Between a robot's tool flange and the offset arm that carries its welding torch sits this adaptor, 300 a year. The flange is to ISO 9409-1-40-4-M6: a 25 mm recess 5 mm deep, four M6 threads on a 40 mm circle at 45°, and a 6 mm dowel 20 mm above the axis, standing out 9.5 mm. The torch arm's rear face is 26 mm ahead of the flange. It is 24 mm wide, with M5 threads 46 and 59 mm above the axis and 4 mm dowel holes at ±7.5 mm, 52.5 mm above it. The torch must return to the same place after being taken off. A collision can load the part with the wrist's peak torques, 98 N m in bending and 23 N m in twist. Spatter falls all round, and weight at this point costs payload.

Weight and repeatable position decide this piece. It is milled from 6061-T6 plate in two set-ups, one for each face, and is 26 mm thick without its spigot.

A 70 mm disc covers the flange's screw circle, and an ear 28 mm wide rises to 68 mm for the torch arm. A 9 mm blend on each side joins them without a sharp corner. A spigot 4 mm long centres the disc in the flange and the 6 mm dowel clocks it; two 4 mm dowels do the same for the torch arm. The screws then only clamp.

The M6 heads are sunk 10 mm from the front and end 4 mm below it. Their pockets still open towards the arc, so each needs an 11 mm silicone plug to keep spatter out of the screw's socket. The M5 screws enter from behind, sunk 7 mm, so the torch arm's front needs no holes for them.

At those counterbores at least 18 × 26 mm of the ear remains, and 98 N m gives 98,000 / 2,028 = 48 MPa. The 23 N m twist puts up to 1.5 kN on each dowel, as the two stand only 15 mm apart.

The part in build123d (millimetres):

```python
"""Torch adaptor. On the tool flange's face, z = 0; z points ahead, to the torch arm, and y points up."""

import math
from typing import NamedTuple
from build123d import *

LEAD_IN = 0.5
PLAY = 0.04  # off the diameter of a pilot
PRESS = 0.02
CLEARANCE = {3: 3.4, 4: 4.5, 5: 5.5, 6: 6.6, 8: 9, 10: 11, 12: 13.5, 16: 18}
COUNTERBORE = {3: 6.5, 4: 8, 5: 10, 6: 11, 8: 15, 10: 18, 12: 20}


def polar(r, angle, about=(0, 0)):
    return (about[0] + r * math.cos(math.radians(angle)), about[1] + r * math.sin(math.radians(angle)))


def circle_of(count, d, start=0):
    return tuple(polar(d / 2, start + 360 * k / count) for k in range(count))


def up(z, x=0, y=0):
    return Plane((x, y, z), x_dir=(1, 0, 0), z_dir=(0, 0, 1))


def down(z, x=0, y=0):
    return Plane((x, y, z), x_dir=(1, 0, 0), z_dir=(0, 0, -1))


def flat_face(edges):
    face = Face(Wire(edges))
    return face if face.normal_at().Z > 0 else -face


def outline(*corners):
    """A face with straight sides through (x, y), or (x, y, radius) where the corner is round."""
    points, ends = [Vector(*c[:2]) for c in corners], []
    for k, (p, c) in enumerate(zip(points, corners)):
        a, b = (points[k - 1] - p).normalized(), (points[(k + 1) % len(points)] - p).normalized()
        r, half = c[2] if len(c) > 2 else 0, math.acos(a.dot(b)) / 2
        ends.append((p + a * (r / math.tan(half)), p + (a + b).normalized() * (r / math.sin(half) - r), p + b * (r / math.tan(half))) if r else (p, p,
                p))
    edges = []
    for before, (start, middle, end) in zip([ends[-1], *ends], ends):
        edges += [Edge.make_line(before[2], start)] if (start - before[2]).length > 1e-6 else []
        edges += [Edge.make_three_point_arc(start, middle, end)] if start != end else []
    return flat_face(edges)


def band(*wheels):
    """The face inside a band that runs anticlockwise round circles (x, y, r); a circle with r below 0 presses it in."""
    sides = []
    for (x, y, r), (u, v, s) in zip(wheels, [*wheels[1:], wheels[0]]):
        sides.append(math.degrees(math.atan2(v - y, u - x) - math.acos(max(-1, min(1, (r - s) / math.hypot(u - x, v - y))))))
    edges = []
    for k, (x, y, r) in enumerate(wheels):
        sweep = (sides[k] - sides[k - 1]) % 360 - 360 * (r < 0)
        edges.append(Edge.make_three_point_arc(*(polar(r, sides[k - 1] + f * sweep, (x, y)) for f in (0, 0.5, 1))))
        u, v, s = wheels[(k + 1) % len(wheels)]
        a, b = polar(r, sides[k], (x, y)), polar(s, sides[k], (u, v))
        edges += [Edge.make_line(a, b)] if math.dist(a, b) > 1e-3 else []
    return flat_face(edges)


def turned(profile, plane=Plane.XY, mode=Mode.ADD):
    """Revolves (radius, height) points about the plane's normal."""
    revolve(plane * (Plane.XZ * outline(*profile)), Axis(plane.origin, plane.z_dir), mode=mode)


def prism(profile, z0, z1, plane=Plane.XY, mode=Mode.ADD):
    profiles = profile if isinstance(profile, list) else [profile]
    extrude([plane.offset(z0) * f for f in profiles], z1 - z0, dir=plane.z_dir, mode=mode)


class Flat(NamedTuple):
    """A face or pocket floor: what stands over the area, up to the height, is milled away."""
    name: str
    plane: Plane
    area: Face
    height: float
    open: bool = False


class Seat(NamedTuple):
    """A round seat that is sunk into the plane."""
    name: str
    plane: Plane
    d: float
    depth: float
    lead_in: float = LEAD_IN


class LeadIn(NamedTuple):
    """The chamfer at the far mouth of a seat that is cut from the other side."""
    name: str
    plane: Plane
    d: float


class Holes(NamedTuple):
    """Drilled, tapped or reamed holes into the plane; sunk is a counterbore's diameter and depth."""
    name: str
    plane: Plane
    points: list
    d: float
    depth: float
    kind: str = "drill"
    through: bool = False
    sunk: tuple = ()
    pitch: float = 0


def passing(name, plane, points, size, depth, sunk=0):
    return Holes(name, plane, points, CLEARANCE[size], depth, "drill", True, (COUNTERBORE[size], sunk) if sunk else ())


def pilot_drill(holes):
    """Diameter and depth of the hole that is drilled for a tap or a reamer."""
    if holes.kind == "ream":
        return round(holes.d) - 0.2, holes.depth + 1
    return round((holes.d - holes.pitch + 0.001) * 20) / 20, holes.depth + 2 * holes.pitch


def machine(features):
    """Cuts the features from the piece that is being built."""
    for f in features:
        if isinstance(f, Flat):
            prism(f.area, 0, f.height, f.plane, Mode.SUBTRACT)
        elif isinstance(f, Seat):
            r = f.d / 2
            mouth = [(r, -f.lead_in), (r + f.lead_in, 0)] if f.lead_in else [(r, 0)]
            turned([(0, -f.depth), (r, -f.depth), *mouth, (0, 0)], f.plane, Mode.SUBTRACT)
        elif isinstance(f, LeadIn):
            turned([(0, -LEAD_IN), (f.d / 2, -LEAD_IN), (f.d / 2 + LEAD_IN, 0), (0, 0)], f.plane, Mode.SUBTRACT)
        else:
            r = f.d / 2
            profile = [(0, -f.depth), (r, -f.depth)]
            if f.kind in ("tap", "ream") and not f.through:
                d, depth = pilot_drill(f)
                profile = [(0, -depth - 0.18 * d), (d / 2, -depth), (d / 2, -f.depth), (r, -f.depth)]
            profile += [(r, -f.sunk[1]), (f.sunk[0] / 2, -f.sunk[1]), (f.sunk[0] / 2, 0)] if f.sunk else [(r, 0)]
            hole = Solid.revolve(Plane.XZ * outline(*profile, (0, 0)), 360, Axis.Z)
            add([f.plane.location * Pos(x, y) * hole for x, y in f.points], mode=Mode.SUBTRACT)


def stepped(start, *steps, hollow=False):
    """(radius, height) points of a turned outside or bore, from (diameter, end) steps; outer corners get a lead-in."""
    way = -1 if hollow else 1
    radii, heights = [d / 2 for d, _ in steps], [start, *(z for _, z in steps)]
    points = []
    for k, r in enumerate(radii):
        drops = [way * (r - radii[i]) if 0 <= i < len(radii) else 9 for i in (k - 1, k + 1)]
        a, b = (min(drop if drop < 1.5 * LEAD_IN else LEAD_IN, (heights[k + 1] - heights[k]) / 4) for drop in drops)
        points += [(r - way * a, heights[k]), (r, heights[k] + a)] if a > 0 else [(r, heights[k])]
        points += [(r, heights[k + 1] - b), (r - way * b, heights[k + 1])] if b > 0 else [(r, heights[k + 1])]
    return [p for k, p in enumerate(points) if not k or math.dist(p, points[k - 1]) > 1e-6]


DOWEL = (6, 16)
TOOL_SCREWS = circle_of(4, 40, 45)
TOOL_DOWEL = (0, 20)
TOOL_PILOT = 25
ADAPTOR_D, ADAPTOR_T, ADAPTOR_SPIGOT, EAR_W, EAR_TOP = 70, 26, 4, 28, 68
EAR_SCREWS, EAR_GRIP = [(0, 46), (0, 59)], 19
EAR_DOWELS, EAR_DOWEL = [(-7.5, 52.5), (7.5, 52.5)], (4, 12)


def adaptor_outline():
    r, half, blend = ADAPTOR_D / 2, EAR_W / 2, 9
    z = math.sqrt((r + blend) ** 2 - (half + blend) ** 2)
    return band((0, 0, r), (half + blend, z, -blend), (half - 4, EAR_TOP - 4, 4), (4 - half, EAR_TOP - 4, 4), (-half - blend, z, -blend))


def adaptor_holes():
    return [passing("flange screws", up(ADAPTOR_T), TOOL_SCREWS, 6, ADAPTOR_T, 10),
            passing("crank screws", down(0), [(x, -y) for x, y in EAR_SCREWS], 5, ADAPTOR_T, ADAPTOR_T - EAR_GRIP),
            Holes("dowel", down(0), [(TOOL_DOWEL[0], -TOOL_DOWEL[1])], DOWEL[0] + PRESS, 11, "ream"),
            Holes("crank dowels", up(ADAPTOR_T), EAR_DOWELS, EAR_DOWEL[0] - PRESS, EAR_DOWEL[1] / 2 + 1, "ream")]


with BuildPart() as p:
    prism(adaptor_outline(), 0, ADAPTOR_T)
    turned([(0, -ADAPTOR_SPIGOT), *stepped(-ADAPTOR_SPIGOT, (TOOL_PILOT - PLAY, 2))[:3], (0, 1.5)])
    machine(adaptor_holes())

result = p.part
```
